A bought slide switch in a toy has a lever too small for a child's finger. Design the button that goes over it. Datum: top face of the switch, centre of travel, z up, y along the travel.

- Lever: 4 mm along y, 3 across, 4 high. It moves 2 mm either way and needs about 4 N.
- The housing's cover lies over it from z = 1.2 to 2.5, with a window 6.8 wide and 12.4 long. Below the cover there is 10.9 across and 12.8 along the travel.
- The button goes on before the cover does. After that a child must not be able to pull it off.
- Dry fingers, many strokes.
- 30,000 a year.

Since the cover goes on last, it can do the holding. The knob has a flange at its foot, 9 wide and 1 thick, under a window only 6.8 wide. It laps by 1.1 a side and has 0.2 of play below the cover. No glue or clip is needed, and a small part can't come loose.

Along the travel the flange is 7.4 long. With 4 mm of stroke it sweeps 11.4 of the 12.8 available, so the switch's own ends stop it and not the housing.

The shank is 6.4 x 7.2, 0.2 a side inside the window, and rises to z = 7.7, about 5 above the cover. That gives a finger a side to push on. Three low bars on top add grip. Underneath, a pocket of 3.3 x 4.3 fits the lever with 0.15 a side, and a smaller core above it keeps the walls thin. All of it draws one way, so it is a simple ABS moulding.

The part in build123d (millimetres):

```python
"""Switch knob."""

from build123d import *

DRAFT = 1
FINE_DRAFT = 0.6  # ribs, cores and grooves
PLAY = 0.2
THIN_WALL = 1.3
LEVER_L, LEVER_W, LEVER_H = 4, 3, 4
HOUSING_H = 17.5
KNOB_W, KNOB_L, KNOB_TOP = 6.4, 7.4, 22.7
KNOB_FLANGE_W, KNOB_FLANGE_T = 9, 1  # captive under the cover
KNOB_Z = HOUSING_H - THIN_WALL - PLAY - KNOB_FLANGE_T


def panel(length, width, radius=0, at=(0, 0)):
    with BuildSketch() as outline:
        with Locations(at):
            RectangleRounded(length, width, radius) if radius else Rectangle(length, width)
    return outline.sketch


def drafted(outline, start, end, lean=DRAFT, edge=0):
    """The outline extruded from z = start to z = end, its sides leaning in; edge rounds the far rim."""
    base = Plane((0, 0, start), z_dir=(0, 0, end - start))
    with BuildPart() as prism:
        extrude(outline.moved(Location((0, 0, start))), abs(end - start), dir=base.z_dir)
        if lean:
            draft([face for face in prism.faces() if abs(face.normal_at().Z) < 0.5], base, lean)
        if edge:
            fillet(prism.faces().sort_by(Axis(base.origin, base.z_dir))[-1].edges(), edge)
    return prism.part


height = KNOB_TOP - KNOB_Z
with BuildPart() as knob:
    add(drafted(panel(KNOB_FLANGE_W, KNOB_L, 1), 0, KNOB_FLANGE_T))
    add(drafted(panel(KNOB_W, KNOB_L - 0.2, 1), 0.5, height, 2, 0.6))
    add(drafted(panel(LEVER_W + 1.5 * PLAY, LEVER_L + 1.5 * PLAY), 0, LEVER_H, FINE_DRAFT), mode=Mode.SUBTRACT)
    add(drafted(panel(LEVER_W, LEVER_L - 1), LEVER_H, height - THIN_WALL, FINE_DRAFT), mode=Mode.SUBTRACT)
    with GridLocations(0, 1.8, 1, 3):  # grip
        add(drafted(panel(KNOB_W - 2.2, 1), height, height + 0.35, 20))

result = knob.part
```
